This part carries both batteries of a large drone and hangs from its frame. Datum: middle of the tray's underside, x along the aircraft.

- Above: a frame plate, its underside at z = 56.5, with an opening 330 x 168 through which the packs stand. M3 screws with 9 mm washers at (±176, ±85) and (±14.5, ±89).
- Inside: two packs, each 4 kg, 114 long, 140 wide and 120 high, centred at x = ±83. Their 8 mm pegs stand on 82 x 88. Each lies on a plastic saddle, 138 x 10 and 5 high, that the screws of the bulkhead below hold across the floor; its feet only steady it. Straps go round tray and pack.
- Below: two bulkheads, each on three M3 screws at x = ±90, y = 0 and ±64. The payload hangs from them. A circuit board hangs on four standoffs, 116 x 100; its battery terminals, near the middle, are reached from above.
- At each end: an electronics box on M3 nuts at x = ±153, y = ±25, and cable grommets for 12 mm holes at (±153, ±52).

Packs and payload pull down with about 300 N in a hard climb. One per aircraft, 100 a year. Every gram counts.

Packs that stand on a floor hung 56.5 below a plate, and rise through it, suggest a hat section: floor, two walls and outward tabs, all from one sheet. I cut it by laser from 1 mm 5052-H32, which folds well at a 1.5 mm inside radius, and anodise it.

The walls stand 144 apart inside, so they guide a 140 mm pack with 2 mm a side. Tabs remain only where there are screws: 26 long at the ends and 48 in the middle.

The tabs are the weak point. Each screw takes 300 / 8 = 37.5 N. In the middle its washer's edge is 11.5 mm from the wall, and 24 mm of tab shares the load: 37.5 x 11.5 / 4 = 108 MPa, against a yield of about 190.

A 52 x 122 opening in the floor gives a driver access to the battery terminals. Further windows in floor and walls take out mass between the screws. The peg holes are 9 mm for 8 mm pegs, so packs drop in easily.

CAD program (CadQuery, mm):

```python
"""Battery tray. A hat section: it hangs from the frame plate, guides the packs and carries the bulkheads."""

import math
import cadquery as cq

ARM_Z = 481  # the plane of the arm roots
SIDE_JOINT, DIAGONAL_JOINT = 265, 378  # from the centre to the face where an arm plugs in
ARMS = [
    ("front left", 210, DIAGONAL_JOINT, 1, 44),
    ("front right", 150, DIAGONAL_JOINT, -1, -14),
    ("rear left", 330, DIAGONAL_JOINT, 1, 17),
    ("rear right", 30, DIAGONAL_JOINT, -1, -5),
    ("left", 270, SIDE_JOINT, -1, 46),
    ("right", 90, SIDE_JOINT, 1, -51),
]
CLEAR = {3: 3.4, 4: 4.5}
CLINCH_HOLE = 4.2  # for self-clinching nuts and standoffs M3
SOCKET_IN, SOCKET_L = 4, 184  # the tube that takes an arm: how far it ends behind the face where the arm plugs in, and its length
BLOCK_L = 28
BLOCK_H = 38
BLOCK_PITCH = (18, 29)
BLOCK_R = DIAGONAL_JOINT - SOCKET_IN - SOCKET_L + BLOCK_L / 2
SIDE_BLOCK_R = 98
LOW_PLATE_T = 1.5
LOW_PLATE_Z = ARM_Z - BLOCK_H / 2 - LOW_PLATE_T
TRAY_T, TRAY_R, TRAY_Z, TRAY_HALF, TRAY_END, TRAY_WALL_TOP = 1, 1.5, 404, 73, 188, 454
TRAY_TAB_END, TRAY_END_TAB, TRAY_MID_TAB, TRAY_WELL = 95, 26, 48, (52, 122)
GROMMET_AT = (153, 52)
GROMMET_HOLE = 12
BULKHEAD_X = 90
BULKHEAD_SCREW_Y = 64
PACK_X = 83
PACK_FEET = (82, 88)
PEG_D = 8
POWER_HOLES = (116, 100)
MODULE_SCREW_X = 153
MODULE_PITCH = 50
SIDES = (-1, 1)


def corners(long, wide):
    return [(x * long / 2, y * wide / 2) for x in SIDES for y in SIDES]


def on_arm(azimuth, out=0):
    """An arm's frame: x outward, from a point so far out on the plane of the roots."""
    return cq.Location((0, 0, ARM_Z), (0, 0, azimuth)) * cq.Location((out, 0, 0))


BLOCKS = [on_arm(azimuth, BLOCK_R if joint == DIAGONAL_JOINT else SIDE_BLOCK_R) for _, azimuth, joint, *_ in ARMS]
BLOCK_SCREWS = [(block * cq.Location((x, y, 0))).toTuple()[0][:2] for block in BLOCKS for x, y in corners(*BLOCK_PITCH)]
TRAY_SCREWS = [(x, y) for x, y in BLOCK_SCREWS if abs(y) < TRAY_TAB_END - 3]
MODULE_SCREWS = corners(2 * MODULE_SCREW_X, MODULE_PITCH)
TRAY_H = LOW_PLATE_Z - TRAY_Z
TRAY_TABS = [(-TRAY_END, TRAY_END_TAB - TRAY_END), (-TRAY_MID_TAB / 2, TRAY_MID_TAB / 2), (TRAY_END - TRAY_END_TAB, TRAY_END)]
TRAY_WALL_WINDOWS = [(x * at, 25, long, 30) for x in SIDES for at, long in ((42, 40), (112, 52), (164, 32))]  # x, height, long, high
TRAY_WINDOW_R = 6
GROMMETS = corners(2 * GROMMET_AT[0], 2 * GROMMET_AT[1])


def tray_floor_cuts():
    feet = [(side * PACK_X + x, y) for side in SIDES for x, y in corners(*PACK_FEET)]
    bulkhead_screws = [(side * BULKHEAD_X, y * BULKHEAD_SCREW_Y) for side in SIDES for y in (-1, 0, 1)]
    cuts = (
        cq.Workplane("XY")
        .pushPoints(GROMMETS).circle(GROMMET_HOLE / 2).extrude(TRAY_T)
        .pushPoints(corners(*POWER_HOLES) + MODULE_SCREWS).circle(CLINCH_HOLE / 2).extrude(TRAY_T)
        .pushPoints(feet).circle(PEG_D / 2 + 0.5).extrude(TRAY_T)
        .pushPoints(bulkhead_screws).circle(CLEAR[3] / 2).extrude(TRAY_T)
    )
    well = cq.Workplane("XY").box(*TRAY_WELL, TRAY_T, centered=(True, True, False))
    cuts = cuts.union(well.edges("|Z").fillet(8))  # a driver reaches the packs' terminals through it
    window = cq.Workplane("XY").box(44, 66, TRAY_T, centered=(True, True, False)).edges("|Z").fillet(8)
    for side in SIDES:
        for x in (58, 120):
            cuts = cuts.union(window.translate((side * x, 0, 0)))
    return cuts


t, inner = TRAY_T, TRAY_HALF - TRAY_T
half = [(TRAY_HALF, 0), (TRAY_HALF, TRAY_H - t), (TRAY_TAB_END, TRAY_H - t), (TRAY_TAB_END, TRAY_H), (inner, TRAY_H), (inner, t)]
hat = half + [(-y, z) for y, z in reversed(half)]
tray = cq.Workplane("YZ").polyline(hat).close().extrude(TRAY_END, both=True)
for bends, radius in ((half[0:1] + half[4:5], TRAY_R + t), (half[1:2] + half[5:6], TRAY_R)):
    tray = (
        tray.edges("|X")
        .filter(lambda e: any(math.dist((abs(e.Center().y), e.Center().z), p) < 1e-3 for p in bends))
        .fillet(radius)
    )

across = 2 * (TRAY_TAB_END + 1)
for (_, x0), (x1, _) in zip(TRAY_TABS, TRAY_TABS[1:]):
    gap = cq.Workplane("XY", origin=((x0 + x1) / 2, 0, TRAY_WALL_TOP - TRAY_Z))
    tray = tray.cut(gap.box(x1 - x0, across, TRAY_H, centered=(True, True, False)))
for x, z, long, high in TRAY_WALL_WINDOWS:
    window = cq.Workplane("XY", origin=(x, 0, z)).box(long, across, high)
    tray = tray.cut(window.edges("|Y").fillet(TRAY_WINDOW_R))

tray = tray.cut(tray_floor_cuts())
tray = tray.cut(
    cq.Workplane("XY", origin=(0, 0, TRAY_H)).pushPoints(TRAY_SCREWS).circle(CLEAR[3] / 2).extrude(-t)
)

result = tray
```
